- Job: an inner wall of a closed steel beam that carries a robot arm. It passes the arm's load from the beam's top plate to its floor.
- Room inside the beam: 170 between floor and top plate, 426 between front and rear plates.
- The front plate is 12 thick and goes on after the rib is standing. It has an upright slot for the rib, 12.4 wide and 96.4 high, whose lower end is 36.8 above the floor. That joint is to be welded from outside.
- The top plate goes on last. It is welded to the rib from inside, through a hand hole in the floor beside each rib. The hole is 200 long along the rib and 220 wide, and its edge is 36 from the rib.
- Load: the arm's peak moment of 5,850 N m, shared by two ribs 604 apart, so 9.7 kN up or down on each.
- 300 needed a year; all joints are welded.

A plain plate fills the section, 426 × 170, and supports the top plate along its whole depth. I cut it from 12 mm S355, which suits the slot. Stress does not decide the thickness: 9.7 kN over 12 × 426 mm is about 2 MPa. Where the load pulls up, the weld to the top plate takes it: a fillet of 4 mm throat along the 200 mm beside the hand hole bears 9.7 kN at about 12 MPa.

The front joint decides the shape. A tab 96 high reaches into the slot with 0.2 mm of play all round, so it also places the rib while the beam is tacked. The tab is 11.5 long in a 12 mm plate. It ends 0.5 mm below the outer face, and a plug weld from outside fills the slot and joins the two.

Laser cutting makes outline and tab in one pass, with no machining or bending to follow.

CAD program (build123d, mm):

```python
"""Beam rib, drawn lying flat: Y is the height above the beam's floor, -X points to the front plate, Z is the thickness."""

import math
from functools import cache
from build123d import *

DECK = 550                                   # top of the beam above the ground, from which BEAM_BOTTOM and RIB_TAB count too
LEAD = 0.8                                   # lead-in chamfer of seats
BEAM_FRONT = -470
BEAM_REAR = -20
BEAM_BOTTOM = 360
DECK_T = 10
WALL_T = 12
BEAM_H = DECK - BEAM_BOTTOM - 2 * DECK_T
RIB_TAB = (407, 503)
TAB_SHORT = 0.5
WAY = {"X": Vector(1, 0, 0), "Y": Vector(0, 1, 0), "Z": Vector(0, 0, 1)}


def point(axis, level, at=(0, 0)):
    """The point at that level of an axis; at gives the other two coordinates in the order x, y, z."""
    return Vector(*at[:"XYZ".index(axis)], level, *at["XYZ".index(axis):])


def facing(side, level, at=(0, 0)):
    """A frame at that point whose z looks toward a side such as "-Y"."""
    return Plane(point(side[1], level, at), WAY["Y" if side[1] == "X" else "X"], WAY[side[1]] * (1 if side[0] == "+" else -1)).location


PITCH = {3: 0.5, 4: 0.7, 5: 0.8, 6: 1, 8: 1.25, 10: 1.5, 12: 1.75, 14: 2, 16: 2, 18: 1.5, 20: 2.5}          # M18 is a fine thread
CORE = {3: 2.5, 4: 3.3, 5: 4.2, 6: 5, 8: 6.8, 10: 8.5, 12: 10.2, 14: 12, 16: 14, 18: 16.5, 20: 17.5}


def outline(points):
    """A face from corners (u, v), or (u, v, radius) where the corner is rounded."""
    path = []
    for before, corner, after in zip(points[-1:] + points[:-1], points, points[1:] + points[:1]):
        p = Vector(corner[:2])
        a, b = (Vector(before[:2]) - p).normalized(), (Vector(after[:2]) - p).normalized()
        if len(corner) > 2 and corner[2]:
            half = math.radians(a.get_angle(b)) / 2
            run = corner[2] / math.tan(half)
            path.append((p + a * run, p + (a + b).normalized() * corner[2] * (1 / math.sin(half) - 1), p + b * run))
        else:
            path.append((p,))
    edges = []
    for here, following in zip(path, path[1:] + path[:1]):
        if len(here) == 3:
            edges.append(Edge.make_three_point_arc(*here))
        if (here[-1] - following[0]).length > 1e-6:
            edges.append(Edge.make_line(here[-1], following[0]))
    return Face(Wire(edges))


def across(axis, level, face):
    """An outline laid across an axis at that level."""
    return facing({"X": "+X", "Y": "-Y", "Z": "+Z"}[axis], level) * face


def slab(axis, face, a, b, mode=Mode.ADD):
    """Extrudes an outline, or a list of them, along an axis from a to b."""
    extrude([across(axis, a, f) for f in (face if isinstance(face, list) else [face])], amount=abs(b - a), dir=WAY[axis] * math.copysign(1, b - a), mode=mode)


def hole_solid(h):
    r = h.d / 2
    if h.kind == "tap":
        core, deep = CORE[h.d] / 2, h.depth + 2 * PITCH[h.d]
        profile = [(r, 0), (r, h.depth), (core, h.depth), (core, deep), (0, deep + core * math.tan(math.radians(20)))]
    elif h.kind == "seat":
        profile = [(r + LEAD, 0), (r, LEAD), (r, h.depth), (0, h.depth)]
    elif h.kind == "sink":
        profile = [(r, 0), (0, r)]
    elif h.kind in ("pin", "way"):
        profile = [(r, 0), (r, h.depth), (0, h.depth + r * math.tan(math.radians(31)))]
    else:
        profile = [(r, 0), (r, h.depth), (0, h.depth)]
    return Plane(h.at, z_dir=h.along) * Solid.revolve(Plane.XZ * outline([(0, 0)] + profile), 360, Axis.Z)


def drill(list_of_holes):
    for kind in dict.fromkeys(h.kind for h in list_of_holes):
        add([hole_solid(h) for h in list_of_holes if h.kind == kind], mode=Mode.SUBTRACT)


def plate(face, t, list_of_holes=()):
    """A flat piece cut from sheet or plate."""
    with BuildPart() as p:
        slab("Z", face, 0, t)
        drill(list_of_holes)
    return p.part


BEAM_Z = (BEAM_BOTTOM + DECK_T, DECK - DECK_T)
WEB_L = BEAM_REAR - BEAM_FRONT - 2 * WALL_T


@cache
def make_beam_rib():
    half, tip, (low, high) = WEB_L / 2, TAB_SHORT - WEB_L / 2 - WALL_T, (z - BEAM_Z[0] for z in RIB_TAB)
    return plate(outline([(-half, 0), (half, 0), (half, BEAM_H), (-half, BEAM_H), (-half, high), (tip, high), (tip, low), (-half, low)]), WALL_T)


result = make_beam_rib()
```
